The side skirt of a self-driving vehicle has a 140 mm opening in front of each drive wheel, through which a fitter reaches the wheel's screws. Design the cover that closes it.

The datum is the wheel's axis on the skirt's outer face. The opening is centred on it and runs out through the skirt's lower edge, 55 mm below. Four M4 nuts sit in the skirt at 114 mm to each side and 42 mm above and below. A door swings out just above, its lower edge 94 mm over the axis. The floor is 95 mm below, and 35 mm must stay clear. The cover may stand out 30 mm.

Expect kicks, trolley knocks and wet mopping. One shape should fit both sides of the vehicle; we need 600 a year.

A flat lid would drum and bend when kicked, so I make a shallow dome, 27 mm high and 204 mm across. ABS is tough, takes the colour in the material and doesn't rust from the mop. With 600 a year of one shape, a simple mould is worth having. The cover is the same left and right of its centre, so it fits both sides.

A full disc would hang below the floor and foul the door. It is therefore cut flat at 92 mm above the axis and 59 mm below, which still reaches 4 mm past the skirt's lower edge. Those flats lean 4 degrees, which lets the part leave the mould.

The wall is 2.2 to 2.8 mm. Corners at the flats are rounded 1.5 mm inside and 4 mm outside, so the wall stays even round the bend. On each side, 3 mm lugs reach out to the M4 screws, and a 1.5 mm fillet at the dome's root spreads the load of a knock.

The part in CadQuery (millimetres):

```python
"""Wheel cover."""

from math import radians, tan
import cadquery as cq

CLEAR = {3: 3.4, 4: 4.5, 5: 5.5, 6: 6.6, 8: 9, 10: 11}  # ISO 273 medium
COVER_R, COVER_SHOULDER, COVER_FACE_R, COVER_H, COVER_TOP, COVER_BOTTOM = 102, (95, 16), 61, 27, 92, -59
COVER_WALL = 2.5
COVER_LUG = (114, 42)
COVER_LUG_T = 3
COVER_FILLET = 1.5  # in its inside corners; outside, one wall more


def outline(corners):
    """A closed sketch. A corner's third number rounds it."""
    points = [c[:2] for c in corners]
    sketch = cq.Sketch().polygon([*points, points[0]])
    for x, y, size in (c for c in corners if len(c) > 2):
        sketch = sketch.vertices(cq.selectors.NearestToPointSelector((x, y, 0))).fillet(size).reset()
    return sketch


def both_ends(corners):
    return corners + [(-c[0], -c[1], *c[2:]) for c in corners]


def cover_dome(inset):
    r, shoulder, height = COVER_R - inset, (COVER_SHOULDER[0] - inset, COVER_SHOULDER[1] - 0.6 * inset), COVER_H - inset
    lean = COVER_H * tan(radians(4))
    top, bottom = COVER_TOP - inset, COVER_BOTTOM + inset
    profile = outline([
        (0, 0),
        (r, 0),
        (*shoulder, 5 - inset),
        (COVER_FACE_R + 7, height - 1.5, 6),
        (COVER_FACE_R + 1.5 - 0.4 * inset, height - 1.5),
        (COVER_FACE_R - 0.4 * inset, height),
        (0, height),
    ])
    flats = (
        cq.Workplane("YZ")
        .polyline([(bottom, 0), (top, 0), (top - lean, COVER_H), (bottom + lean, COVER_H)])
        .close()
        .extrude(2 * COVER_R, both=True)
    )
    return (
        cq.Workplane("XZ")
        .placeSketch(profile)
        .revolve(360, (0, 0, 0), (0, 1, 0))
        .intersect(flats)
        .faces("%PLANE")
        .filter(lambda f: abs(f.normalAt().y) > 0.9)
        .edges()
        .filter(lambda e: e.Center().z > 0.01)
        .fillet(COVER_FILLET + COVER_WALL - inset)
    )


def make_wheel_cover():
    x, y = COVER_LUG
    wing = [(x - 34, -y - 14), (x - 14, -y - 10, 6), (x + 10, -y - 10, 8), (x + 10, 10 - y, 8), (x - 2, 20 - y, 8), (x - 2, y - 20, 8), (x + 10, y - 10, 8), (x + 10, y + 10, 8), (x - 14, y + 10, 6), (x - 34, y + 14)]
    return (
        cq.Workplane("XY")
        .placeSketch(outline(both_ends(wing)))
        .extrude(COVER_LUG_T)
        .union(cover_dome(0))
        .edges("%CIRCLE")
        .filter(lambda e: abs(e.Center().z - COVER_LUG_T) < 0.1 and e.radius() > COVER_SHOULDER[0])
        .fillet(COVER_FILLET)
        .cut(cover_dome(COVER_WALL))
        .faces("<Z")
        .workplane(origin=(0, 0, 0))
        .rarray(2 * x, 2 * y, 2, 2)
        .hole(CLEAR[4], COVER_LUG_T)
    )


result = make_wheel_cover()
```
